Fixed half of the folding joint in a drone's rotor arm. Origin: arm axis at the pivot; x outward, y left, z up.

- Fixed arm: hexagonal tube, 34 mm across flats, corner up, ending at x = -10. M3 threads on top at x = -54 and -26, in both sides at -47 and -18; 8 mm cable hole on top at -40. The rotor's leads, two of 4 mm and one of 2.4 mm, run out of its end and through the joint.
- Moving half: swings 114° clockwise on an upright M5 bolt at (0, -28). Knuckle 14 mm wide, 32 high; barrel 35 mm.
- Locking sleeve: 51 mm outside, from x = 11; thread 43 x 5 mm, 1.8 deep, to x = 46, then a cone of 12° a side from 39.2 mm diameter to x = 50. The moving half carries the part at y < 0.
- Stowage clip: forked, 14 mm gap, on an upright M4 bolt at (-2, 31).
- Stowed neighbour: a pod 49 mm wide, on a line from (44, 65) to its motor at (103, -16).

Lift is 110 N at x = 374. Spray mist. 12,000 yearly.

One piece has to be socket, lugs, half a thread and clip mount, so I mould it in PA6-GF30. Slides form the socket, the shell, the gap between the lugs and the screw holes in both sides.

The socket overlaps the tube by 51 mm with a wall of 2.9 mm at the tube's end, which the draft thins to 2.7 mm at the mouth. At its middle the lift makes 110 x 0.41 = 45 N m; with the reactions 34 mm apart, each is 1.3 kN. Six M3 screws keep it on the tube.

The lugs leave 32.3 mm for the 32 mm knuckle and are 6.3 mm thick, with the bolt's head and nut sunk into them so that the nut can't turn.

The half shell is bored 35.1 mm for the barrel. That leaves about 2 mm under the thread's root and 1 mm at the cone's tip, so the shell relies on the sleeve round it and needs a load test. The shell's tip is cut back on a slant, 1 mm clear of the stowed pod. Pockets from above and below keep the thick head from sinking.

CAD program (build123d, mm):

```python
"""Inner hinge."""

from functools import cache
from math import cos, radians, sin, tan
from build123d import *

CUT = Mode.SUBTRACT
CLEAR = {2.5: 2.9, 3: 3.4, 4: 4.5, 6: 6.6}
SOCKET_DRAFT = 0.25
FLANK_ANGLE = 60
RIB = 1.8
HEX_FLATS = 34
HEX_CORNER = 3.5
HEX_PLAY = 0.1
TUBE_D = 30
FOLD_X, FOLD_Y, FOLD_ANGLE = 328, -28, 114
HINGE_BACK, HINGE_FLATS, HINGE_HEAD, HINGE_FACE, HINGE_HALF_H = -61, 40, 10, 2, 22.5
KNUCKLE_HALF_H = 16
BARREL_D = 35
SHELL_PLAY = 0.1
LUG_PLAY = 0.15
GAP_Y = -20.3
BOLT_SEAT = 19
TOP_SCREWS, SIDE_SCREWS, PORT_X, PORT_D = (-54, -26), (-47, -18), -40, 8
LOCK_D, LOCK_PITCH, LOCK_DEPTH, LOCK_END = 43, 5, 1.8, 46
LOCK_ROOT_W = 1.2
LOCK_PHASE = 3.5
CONE_R, CONE_L, CONE_SLOPE = 19.6, 4, tan(radians(12))
CLIP_AT = (-2, 31)
CLIP_T = 14
CLIP_LUG_HALF_H = 7
PIVOT_HOLE = 5.2
CLIP_HOLE = 4.2
CLIP_ANGLE = 150 - FOLD_ANGLE
CLIP_SEAT = (FOLD_X * sin(radians(FOLD_ANGLE)) + FOLD_Y * (cos(radians(FOLD_ANGLE)) - 1)
             - (FOLD_X + CLIP_AT[0]) * cos(radians(CLIP_ANGLE)) - CLIP_AT[1] * sin(radians(CLIP_ANGLE)))
STOW_PLAY = 1  # between the half shell's tip and the saddle of the pod that is folded against it
SADDLE_FROM = -88
SADDLE_HALF_W = 24.5


def level(z):
    return Plane.XY.offset(z)


def station(x):
    return Plane.YZ.offset(x)


def flank(y):
    """The XZ plane at y; it faces -y."""
    return Plane.XZ.offset(-y)


def flipped(half):
    return half + [(x, -y) for x, y in reversed(half)]


def outline(points, inset=0, radius=0):
    with BuildSketch() as shape:
        Polygon(*points, align=None)
        if inset:
            offset(amount=-inset, kind=Kind.INTERSECTION)
        if radius:
            fillet(shape.vertices(), radius)
    return shape.sketch


def rect(x0, x1, y0, y1, radius=0):
    return outline([(x0, y0), (x1, y0), (x1, y1), (x0, y1)], radius=radius)


def oblong(length, width, turn=0):
    with BuildSketch() as shape:
        SlotOverall(length, width, rotation=turn)
    return shape.sketch


def hex_outline(flats):
    with BuildSketch() as shape:
        RegularPolygon(flats / 2, 6, major_radius=False)
    return shape.sketch


def arm_hexagon(grow=0):
    with BuildSketch() as shape:
        RegularPolygon(HEX_FLATS / 2 + grow, 6, major_radius=False, rotation=30)
        fillet(shape.vertices(), HEX_CORNER + grow)
    return shape.sketch


def boss(plane, d, length, places=((0, 0),), draft=0, mode=Mode.ADD):
    """Round bosses that stand on a plane and narrow by their draft."""
    tip = d / 2 - abs(length) * tan(radians(draft))
    feet = [Plane(plane.from_local_coords(p), plane.x_dir, plane.z_dir * length) for p in places]
    add([Solid.make_cone(d / 2, tip, abs(length), foot) if draft else Solid.make_cylinder(d / 2, abs(length), foot) for foot in feet], mode=mode)


def hole(plane, d, length, places=((0, 0),), draft=0):
    boss(plane, d, length, places, draft, CUT)


def helix_turns(section, pitch, start, turns):
    """A section of (radius, height) swept through one right-hand turn, and repeated along z from the start."""
    with BuildLine() as lead:
        Helix(pitch, pitch, section[0][0])
    with BuildPart() as turn:
        sweep(Plane.XZ * outline(section), lead.line, is_frenet=True)
    return [Pos(0, 0, start + n * pitch) * Rot(0, 0, -88) * turn.part for n in range(turns)]


def thread_form(tip, foot, width):
    """The section of a groove or bead between two radii, so wide at its tip."""
    return flipped([(tip, -width / 2), (foot, -width / 2 - abs(foot - tip) * tan(radians(FLANK_ANGLE / 2)))])


def turned(profile, plane=Plane.XY, mode=Mode.ADD):
    """A profile of (radius, height) revolved about the plane's normal."""
    revolve(plane.location * (Plane.XZ * outline(profile)), Axis(plane.origin, plane.z_dir), mode=mode)


@cache
def lock_thread():
    """The threaded ring, ending in a cone, that the two hinge halves share between them."""
    crest, root = LOCK_D / 2, LOCK_D / 2 - LOCK_DEPTH
    with BuildPart() as ring:
        turned([(16, HINGE_FACE), (root - 0.1, HINGE_FACE), (root - 0.1, HINGE_HEAD + 1), (crest, HINGE_HEAD + 2.2), (crest, LOCK_END - 1.5), (crest - 1.5, LOCK_END),
                (CONE_R, LOCK_END), (CONE_R - CONE_L * CONE_SLOPE, LOCK_END + CONE_L), (16, LOCK_END + CONE_L)])
        add(helix_turns(thread_form(root, crest + 0.3, LOCK_ROOT_W), LOCK_PITCH, HINGE_HEAD + LOCK_PHASE - LOCK_PITCH, 8), mode=CUT)
    return Plane.YZ.location * ring.part


def thread_half(side, bore):
    with BuildPart() as half:
        add(lock_thread())
        split(bisect_by=Plane((0, 0.1 * side, 0), z_dir=(0, side, 0)))
        hole(station(HINGE_FACE), bore, LOCK_END + CONE_L, draft=-SOCKET_DRAFT)
    return half.part


def bolt_seats(at, head, flats, half_height):
    """Sinks a bolt's head from above and traps its nut from below."""
    hole(level(BOLT_SEAT), head + 0.5, half_height - BOLT_SEAT, [at], -1)
    extrude(Pos(*at, -BOLT_SEAT) * hex_outline(flats + 0.2), BOLT_SEAT - half_height, taper=-1, mode=CUT)


@cache
def make_inner_hinge():
    wall, h, lug = (HINGE_FLATS - HEX_FLATS) / 2, HINGE_HEAD, FOLD_Y - 9
    with BuildPart() as holes:
        for side in (1, -1):
            for y0, y1, depth in ((-18, -9, 17), (-7, 7, 7), (9, 14, 13), (16, 20.2, 21), (22.3, 26.5, 21.4)):
                extrude(level(side * HINGE_HALF_H) * rect(3 - h, HINGE_FACE - (2.4 if y1 < LOCK_D / 2 else 0), y0, y1), -side * depth, taper=1)
        fillet([edge for edge in holes.edges() if abs(edge.center().Z) < HINGE_HALF_H - 1], RIB / 2)
        hole(station(-h), TUBE_D + 5, 2 * h)
        boss(level(-HINGE_HALF_H), PIVOT_HOLE, 2 * HINGE_HALF_H, [(0, FOLD_Y)])
        boss(level(-HINGE_HALF_H), CLIP_HOLE, 2 * HINGE_HALF_H, [CLIP_AT])
        boss(Plane.XY, PORT_D, HINGE_FLATS, [(PORT_X, 0)])
        boss(Plane.XY, CLEAR[3], HINGE_FLATS, [(x, 0) for x in TOP_SCREWS])
        boss(flank(HINGE_FLATS), CLEAR[3], 2 * HINGE_FLATS, [(x, 0) for x in SIDE_SCREWS])
    with BuildPart() as hinge:
        extrude(station(HINGE_BACK) * arm_hexagon(wall), -HINGE_BACK - h + 1)
        chamfer(hinge.edges().group_by(Axis.X)[0], 1)
        head = [(-h, lug), (h - 1, lug), (h - 1, FOLD_Y + 3), (HINGE_FACE, FOLD_Y + 5), (HINGE_FACE, LOCK_D / 2 + 0.6), (-h, LOCK_D / 2 + 0.6)]
        loft([level(z) * outline(head, lean, 3.5) for z, lean in ((-HINGE_HALF_H, 0.2), (0, 0), (HINGE_HALF_H, 0.2))], ruled=True)
        boss(station(-1), LOCK_D - 1, HINGE_FACE + 1)
        extrude(rect(-h - 1, h, lug - 1, GAP_Y), KNUCKLE_HALF_H + LUG_PLAY, both=True, mode=CUT)
        # Rib behind the thread, lug for the stowage clip, pad for the screws and the cable port
        extrude(rect(-1, h, BARREL_D / 2 + 1, CLIP_AT[1] - CLIP_T / 2 - 0.2), RIB / 2, both=True)
        extrude(Pos(CLIP_AT[0], CLIP_AT[1] - 6) * oblong(CLIP_T + 12, CLIP_T, 90), CLIP_LUG_HALF_H, both=True, taper=1)
        extrude(Pos(PORT_X, 0, HINGE_HALF_H) * oblong(37, 8), -5, taper=-3)
        boss(level(HINGE_HALF_H), 15, -6, [(PORT_X, 0)], -3)
        extrude(station(-h) * arm_hexagon(HEX_PLAY), HINGE_BACK + h, taper=-SOCKET_DRAFT, mode=CUT)
        loft([station(HINGE_BACK + x) * arm_hexagon(1 - x) for x in (0, 1)], mode=CUT)
        hole(station(HINGE_FACE), TUBE_D, -h - HINGE_FACE, draft=1)
        hole(station(HINGE_FACE), BARREL_D + 2, h)
        add(holes.part, mode=CUT)
        bolt_seats((0, FOLD_Y), 8.5, 8, HINGE_HALF_H)
        add(thread_half(1, BARREL_D + SHELL_PLAY))
        # The shell's tip is cut back along the next arm's folded pod
        stowed = Pos(*CLIP_AT) * Rot(0, 0, CLIP_ANGLE) * Pos(CLIP_SEAT, 0)
        extrude(stowed * rect(-SADDLE_HALF_W - STOW_PLAY, 0, SADDLE_FROM, 0), HINGE_HALF_H, both=True, taper=-1, mode=CUT)
    return hinge.part


result = make_inner_hinge()
```
